- Holds the rear ends of the five webbing straps that form a luggage rack's deck.
- Welded level between two leg faces 560 mm apart; each has 36 mm of flat width and leans 39° from plumb.
- Straps: 40 mm wide and 1.5 mm thick, centred at 0, ±108 and ±216 mm from mid-length. They pass over the top, round the rear edge and back underneath.
- Each strap end is held from below by two 4 mm blind rivets, 20 mm apart across the strap, through 3 mm of webbing.
- Rated load, centred on the middle strap: 250 N down and 410 N forwards.
- Indoors, with wet cases.
- 5,000 a year.

Webbing wants a flat seat and a generous turn, so I choose flat-oval tube, 30 × 15 mm, lying level: 15 mm of flat on top and a 7.5 mm radius at the edge. It is 304 stainless, to weld to the legs and stand the wet.

With the ends taken as free to turn, the load gives 35 N m downwards and 57 N m forwards. In a 1.5 mm wall that is 74 and 86 MPa. These peaks lie at different points of the section, so together they reach about 130 in the plain tube, against a yield of 205. The edges of the rivet holes see more locally, so the rail needs a load test. A 1 mm wall would reach about 180. That is under yield, but with only 12% to spare before the holes are counted, so I keep to 1.5 mm.

The tube is sawn square at 560 mm. Ten 4.1 mm holes, the size for 4 mm blind rivets, are drilled in a jig through the lower wall only, so the top stays smooth under the straps. They also vent the tube during welding.

The model, in OpenSCAD:

```openscad
// Rear rail.

$fn = 96;

SIDES = [-1, 1];
LEG_T = 20;
BAR_W = 30;  // flat oval, lying level
BAR_H = 15;
RAIL_WALL = 1.5;
WIDTH = 600;
STRAPS = 5;
STRAP_PITCH = 108;
RIVET_SPACING = 20;
RIVET_HOLE_D = 4.1;
OUTER_X = (WIDTH - LEG_T) / 2;
OUTER_BAR_L = 2 * OUTER_X - LEG_T;
STRAP_XS = [for (i = [0 : STRAPS - 1]) (i - (STRAPS - 1) / 2) * STRAP_PITCH];
RIVET_XS = [for (x = STRAP_XS, s = SIDES) x + s * RIVET_SPACING / 2];
length = OUTER_BAR_L;
wall = RAIL_WALL;
hole_d = RIVET_HOLE_D;
hole_xs = RIVET_XS;

module slot(w, h) {
    hull()
        for (s = SIDES)
            translate([s * (w - h) / 2, 0])
                circle(d = h);
}

module bar() {
    rotate([90, 0, 90])
        linear_extrude(height = length, center = true)
            difference() {
                slot(BAR_W, BAR_H);
                slot(BAR_W - 2 * wall, BAR_H - 2 * wall);
            }
}

module holes() {
    for (x = hole_xs)
        translate([x, 0, -BAR_H])
            cylinder(d = hole_d, h = BAR_H);
}

difference() {
    bar();
    holes();
}
```
